Melt water from a laboratory refrigerator with no drain collects in this pan in the machine bay, where the compressor's hot discharge pipe, 6.35 mm across, dries it off. From the midpoint of two 4 mm holes, 50 mm apart front to back in the 1.5 mm steel tray below, the pipe comes down 24 mm right and 44 mm forward, crosses to 24 mm left, runs back to 28 mm behind and rises, with its centre 8 mm above the tray; a 16 mm hose ends 6 mm above the tray, 11 mm right and 46 mm behind, and must dip into the water as a trap. Neighbours leave 44 mm to the left, 48 right, 69 forward, 66 behind and 51 up, the holes are reached from below, and we build 3,000 refrigerators a year.

The pan must surround both the pipe loop and the hose, which together reach from 47 mm in front of the datum to 54 mm behind it. A basin of 80 × 120 mm at the rim takes them in and stays clear of the neighbours. At 45 mm high it holds about 74.5 × 114.5 × 43 mm, or 0.37 litres, less what pipe and hose displace.

Polypropylene stands constant wetting and warm water, and 3,000 a year suit an injection mould. Walls and floor are 2 mm throughout, so they cool evenly, and the sides lean 2° to release from the deep core.

The floor lies 2.8 mm below the pipe, so the heat goes into the water, and 4 mm below the hose's end, so a shallow pool already closes the trap.

Two 7 mm bosses take 3.5 mm tapping screws from below. Their 2.7 mm holes are blind, with 1.8 mm of plastic above, so the screws open no leak.

CAD program (CadQuery, mm):

```python
"""Drain pan. The origin is the middle of its rim, 45 mm above the midpoint of the tray's holes; +X is right and -Y forward."""

import math

import cadquery as cq

HANDS = (-1, 1)
PILOT = 2.7
PAN = (80, 120, 45)
PAN_BOSS = 25


def basin(size, wall=0):
    """A drafted basin that hangs from z = 0, less a wall."""
    length, width, depth = size
    height = depth - wall
    inset = wall + height * math.tan(math.radians(2))
    rim = cq.Sketch().rect(length - 2 * wall, width - 2 * wall).vertices().fillet(8 - wall)
    floor = cq.Sketch().rect(length - 2 * inset, width - 2 * inset).vertices().fillet(8 - inset)
    return cq.Workplane("XY").placeSketch(floor.moved(cq.Location(cq.Vector(0, 0, -height))), rim).loft()


bosses = [(0, s * PAN_BOSS) for s in HANDS]
post = cq.Solid.makeCone(3.5, 3.5 - 10 * math.tan(math.radians(1)), 10)
posts = (
    cq.Workplane("XY", origin=(0, 0, 1 - PAN[2]))
    .pushPoints(bosses)
    .eachpoint(lambda loc: post.moved(loc), True)
)
pilots = (
    cq.Workplane("XY", origin=(0, 0, -PAN[2]))
    .pushPoints(bosses)
    .circle(PILOT / 2)
    .extrude(9.2)
)

result = basin(PAN).cut(basin(PAN, 2)).union(posts).cut(pilots)
```
